Background: a small motor turns a robot's wrist gear through a toothed belt at 1:1. The same pulley is wanted on both shafts.

Requirements:
- belt: HTD 3M, 6 mm wide, endless, slipped on sideways once both pulleys are in place;
- shafts: parallel, 123 mm apart, 8 mm in diameter, each with a flat 3.5 mm from its centre;
- 24 teeth;
- up to 6000 rpm and about 0.5 N m, in both directions;
- the belt must not wander off, and either pulley may be fitted either way round;
- room on each shaft: 10.5 mm long, 30 mm in diameter;
- closed, dry space; 800 a year.

Two flanges on each pulley would keep the belt in, but they would hinder slipping it on and block a cutter from the side. One flange each is enough: the two pulleys are mounted opposite ways round, so each stops the belt on one side. The flange is 26 mm across and 1 mm thick, and the teeth are 8 mm long. Between the two flanges the 6 mm belt has 7 mm.

The load is small, 0.5 N m at 11.5 mm radius or 44 N, so aluminium 6061 does and keeps the inertia low at 6000 rpm. Outside diameter and 8 mm bore are turned in one chucking, so they run true. The 24 round-bottomed grooves are then milled from the open end.

An M3 x 6 set screw bears on the shaft's flat. It enters through a groove and ends 0.4 mm below the groove's bottom, so the belt never touches it. In all the pulley is 9 mm long.

The part in CadQuery (millimetres):

```python
"""Pulley. HTD 3M, flanged on one side"""

import cadquery as cq

BELT_TEETH = 24
PULLEY_D = 22.2
PULLEY_FLANGE_D = 26
PULLEY_WIDTH = 9
PULLEY_BORE = 8
PULLEY_GROOVE, PULLEY_ROOT_D, SET_SCREW_Z = 2, 19.8, 5

pulley = (
    cq.Workplane("XY")
    .circle(PULLEY_FLANGE_D / 2)
    .extrude(1)
    .faces(">Z")
    .workplane()
    .circle(PULLEY_D / 2)
    .extrude(PULLEY_WIDTH - 1)
    .faces(">Z")
    .edges()
    .chamfer(0.3)
    .faces(">Z")
    .workplane()
    .hole(PULLEY_BORE)
)

grooves = (
    cq.Workplane("XY", origin=(0, 0, 1))
    .polarArray(PULLEY_ROOT_D / 2 + 2, 0, 360, BELT_TEETH)
    .slot2D(4, PULLEY_GROOVE)
    .extrude(PULLEY_WIDTH)
)

set_screw = (
    cq.Workplane("YZ", origin=(PULLEY_D / 2, 0, SET_SCREW_Z))
    .circle(3 / 2)
    .extrude(-(PULLEY_D / 2 - 3))
)

result = pulley.cut(grooves).cut(set_screw)
```
